The rotor arms of a cargo drone fold down for transport. This is the fixed half of the joint. Datum: tube axis at the joint face; x outward, y across, z up.

- Fixed tube: 50 mm outside, 2 mm wall, from −x. Two M4 × 6 screws, threaded into this part at x −68 from above and below, key it. A 40 mm cable passage runs through.
- Hinge pin: along y at x 0, z −40, in two bushes 13 mm across and 13 long, with 1 mm flanges inside. The arm's tongue between them is 27.8 wide.
- Brake linings press on flat flanks at y ±29 with 4.3 kN.
- Folded 93°, the tongue's flat underside, 10 mm from the pin, rests on this part.
- Latch: a 12 mm thick hook grips an 8 mm pin at x −20, z 39. A 5 mm safety pin, 26 mm grip, crosses at x −30, z 39.
- Flight: 533 N m presses the faces together above the pin.
- 200 a year, outdoors.

Thrust closes the joint at the top and pulls the pin outward with about 533 N m / 65 mm = 8 kN. That calls for a strong, rigid piece, so I mill it from a block of 7075. Four set-ups reach all its sides.

The tube enters a 50.2 mm bore 71 mm deep, for bonding. A 14 mm floor with the cable passage stays behind the joint face.

Two lugs, each 14 mm thick, hold the bushes. Ahead of each bush 3.5 mm remains, so tear-out is 4.1 kN on 2 × 3.5 × 14 mm, or 42 MPa. The 30 mm gap takes the tongue and both flanges with 0.2 mm to spare.

A bridge joins the lugs, with its face 11 mm behind the pin. Its lower edge meets the tongue at exactly 93°.

On top, a 26 mm wide rib with a 12.4 mm slot takes the hook and both pins. The inner radii suit round cutters.

CAD program (build123d, mm):

```python
"""Hinge fork. The fixed tube's half: the bridge between its lugs is what the folded arm rests on."""

import math
from build123d import *

GLUE_GAP = 0.2
LEAD_IN = 0.5
DOWEL_FIT = 0.03
TUBE_D = 50
HINGE_DROP = 40
FOLD = 93
SLEEVE_D, SLEEVE_L, SLEEVE_FLOOR, CABLE_BORE, SLEEVE_BOLT_AT = 58, 85, 14, 40, 68
LUG_R = 10
LUG_W = 27.8
FORK_W = SLEEVE_D
FORK_GAP = 30
FORK_BACK = 34
FORK_DROP = 19
FORK_SLOT_TOP, RELIEF_R, BLEND_R = -23, 6.5, 10.5
RELIEF_Z = LUG_R - HINGE_DROP + RELIEF_R - 0.5
BRIDGE_AT = (LUG_R - FORK_DROP * math.cos(math.radians(FOLD))) / math.sin(math.radians(FOLD))
BUSH_D = 13
EAR_W, EAR_GAP, EAR_R, LATCH_AT, LATCH_Z = 26, 12.4, 8, 20, 39
CATCH_PIN_D = 8
SAFETY_D = 5.1
SAFETY_AT = 30


def outline(*corners, on=Plane.XY):
    """A polygon of (x, y) corners; (x, y, r) is rounded."""
    with BuildSketch() as flat:
        Polygon(*(c[:2] for c in corners))
        for x, y, r in (c for c in corners if len(c) == 3):
            fillet(flat.vertices().sort_by_distance((x, y, 0))[0], r)
    return on * (flat.sketch if flat.face().normal_at().Z > 0 else -flat.face())


def spun(*corners):
    """Half of a turned section, as (radius, height) corners."""
    return outline(*corners, on=Plane.XZ)


def drill(d, places, along=(0, 0, 1), depth=None):
    """Holes right through, or as deep as depth to either side of each place."""
    with Locations(*(Plane(Vector(p), z_dir=along).location for p in places)):
        Hole(d / 2, depth)


def seat(d, depth, at, out):
    """A flat-bottomed bore with its lead-in."""
    with BuildPart(mode=Mode.PRIVATE) as bore:
        revolve(spun((0, 0), (d / 2 + LEAD_IN, 0), (d / 2, -LEAD_IN), (d / 2, -depth), (0, -depth)), Axis.Z)
    with Locations(Plane(Vector(at), z_dir=out).location):
        add(bore.part, mode=Mode.SUBTRACT)


X = (1, 0, 0)
Y = (0, 1, 0)
ON_FLOOR = (Align.CENTER, Align.CENTER, Align.MIN)


def sleeve_section(keel):
    """A hinge half seen along the tube: round, with a rib on top for the latch and a keel underneath."""
    r = SLEEVE_D / 2
    with BuildSketch() as section:
        Circle(r)
        Rectangle(EAR_W, LATCH_Z + EAR_R + 1, align=(Align.CENTER, Align.MIN))
        Rectangle(keel, HINGE_DROP + FORK_DROP + 1, align=(Align.CENTER, Align.MAX))
        fillet([v for v in section.vertices() if abs(v.Y) < r and abs(v.X) < r - 1], BLEND_R)
    return Plane.YZ * section.sketch


def hinge_side(side, ears, underside):
    """A hinge half seen along its pin: the latch's ears on top, the lug under the joint face, and a relief over the lug."""
    flat, top = SLEEVE_D / 2, LATCH_Z + EAR_R
    corners = [(0, flat), (ears[0], flat, RELIEF_R), (ears[0], top, EAR_R), (ears[1], top, EAR_R), (ears[1], flat, RELIEF_R), (SLEEVE_L, flat), (SLEEVE_L, -flat), *underside]
    with BuildSketch() as profile:
        add(outline(*[(side * x, *rest) for x, *rest in corners][::-side]))
        with Locations((0, -HINGE_DROP)):
            Circle(LUG_R)
        with Locations((0, RELIEF_Z)):
            Circle(RELIEF_R, mode=Mode.SUBTRACT)
    return Plane.XZ * profile.sketch


def fork_side():
    low = -HINGE_DROP - FORK_DROP
    return hinge_side(-1, (LATCH_AT - EAR_R - 1, SAFETY_AT + EAR_R),
                      [(FORK_BACK, -SLEEVE_D / 2, RELIEF_R), (FORK_BACK, -HINGE_DROP, 6), (BRIDGE_AT + 8, low, 6), (-LUG_R, low, 15), (-LUG_R, -HINGE_DROP), (0, -HINGE_DROP)])


def fork_slot():
    with BuildSketch(Plane.YZ.offset(-BRIDGE_AT)) as slot:
        with Locations((0, FORK_SLOT_TOP)):
            RectangleRounded(FORK_GAP, FORK_DROP + HINGE_DROP + FORK_SLOT_TOP + 2 * RELIEF_R, RELIEF_R, align=(Align.CENTER, Align.MAX))
    return slot.sketch


def finish_hinge_half(side):
    """The tube's bore, the cable passage, the key screws' holes and the latch's slot. Side is -1 for this fork, which lies toward -x."""
    seat(TUBE_D + GLUE_GAP, SLEEVE_L - SLEEVE_FLOOR, (side * SLEEVE_L, 0, 0), (side, 0, 0))
    drill(CABLE_BORE, [(0, 0, 0)], X)
    drill(4, [(side * SLEEVE_BOLT_AT, 0, 0)])
    with Locations((0, 0, SLEEVE_D / 2)):
        Box(2 * SLEEVE_L, EAR_GAP, SLEEVE_D, align=ON_FLOOR, mode=Mode.SUBTRACT)


with BuildPart() as fork:
    extrude(sleeve_section(LUG_W), SLEEVE_L + 1, dir=(-1, 0, 0))
    extrude(sleeve_section(FORK_W), FORK_BACK, both=True)
    extrude(fork_side(), SLEEVE_D, both=True, mode=Mode.INTERSECT)
    extrude(fork_slot(), FORK_BACK, dir=X, mode=Mode.SUBTRACT)
    finish_hinge_half(-1)
    drill(BUSH_D, [(0, 0, -HINGE_DROP)], Y)
    drill(CATCH_PIN_D - DOWEL_FIT, [(-LATCH_AT, 0, LATCH_Z)], Y)
    drill(SAFETY_D, [(-SAFETY_AT, 0, LATCH_Z)], Y)

result = fork.part
```
